The last axis of a robot wrist is driven by a small mitre gear deep in the tilting hand. Its shaft leads down to the reducer behind the tool flange.

Positions run from the mitre gears' crossing point toward the flange:

- 20 to 40 mm: the gear, bore 20, keyway 6. Its teeth push sideways with 1,200 N at 21 mm.
- 40 to 86 mm: a loose spacer tube.
- 86 to 98 mm: a ball bearing 20 x 42 x 12, inner ring 27 mm outside.
- 142 to 193 mm: the reducer's input, a blind 20 mm bore with a 6 mm keyway, which supports the far end.

Stay at least 15 mm from the crossing point. The gear's thrust pushes it toward the bearing. Expect 25 N m at peak, 3,650 rpm and constant reversing, in oil. Quantity: 300 a year.

The gear hangs far out. Its 1,200 N act 71 mm from the bearing's middle: 85 N m, or 108 MPa in a 20 mm shaft. At 3,650 rpm that stress reverses sixty times a second, so 42CrMo4 is the right steel, and no keyseat lies near the bearing. At the shoulder behind the bearing, at 98 mm, about 100 MPa still reverse, and in a sharp corner a crack would start. So that corner has a radius of 0.5 mm, which clears the bearing's own corner of 0.6 mm. The stress there peaks at some 220 MPa, which quenched and tempered 42CrMo4 bears.

From 19 to 98 mm the shaft is one ground diameter of 20.012. Bearing, spacer and gear all go on from that end and stack against one shoulder at 98. The gear's thrust goes through the spacer into the bearing's inner ring; the shoulder holds the shaft the other way.

The shoulder belongs to a 24 mm middle part, up to 142 mm. There its other end stops on the reducer's input. The last 48 mm sit in the 51 mm bore and can't bottom.

Keyseats of 14 x 6 mm, 3.5 deep, are centred at 30 and 166 mm. At 171 mm long and 20 thick the piece would spring away from the tool, so it is turned between collet and centre.

CAD program (CadQuery, mm):

```python
"""A6 input shaft."""

import cadquery as cq

KEYWAY = {20: (6, 12.8)}  # DIN 6885-1, bore: width, top of the hub's groove
LEAD = 0.8  # lead-in chamfers
KEYS = {20: (14, 6, 3.5)}  # shaft: length, height, depth of the seat
SEAT_D = 20.012
SHOULDER_R = 0.5  # in the corner behind the bearing, whose own corner is 0.6
# steps and keys, from the apex of the mitre gears
steps = [(SEAT_D, 19, 98), (24, 98, 142), (SEAT_D, 142, 190)]
keys = [(20, 30), (20, 166)]

(d0, start, shoulder), (d1, _, step), (d2, _, end) = steps

shaft = (
    cq.Workplane("XZ")
    .moveTo(0, start)
    .lineTo(d0 / 2 - LEAD, start)
    .lineTo(d0 / 2, start + LEAD)
    .lineTo(d0 / 2, shoulder - SHOULDER_R)
    .tangentArcPoint((SHOULDER_R, SHOULDER_R))
    .lineTo(d1 / 2, shoulder)
    .lineTo(d1 / 2, step)
    .lineTo(d2 / 2, step)
    .lineTo(d2 / 2, end - LEAD)
    .lineTo(d2 / 2 - LEAD, end)
    .lineTo(0, end)
    .close()
    .revolve(360, (0, 0), (0, 1))
)

for d, at in keys:
    length, _, depth = KEYS[d]
    keyseat = (
        cq.Workplane("YZ")
        .workplane(offset=d / 2 - depth)
        .center(0, at)
        .slot2D(length, KEYWAY[d][0], 90)
        .extrude(d / 2 + depth)
    )
    shaft = shaft.cut(keyseat)

result = shaft
```
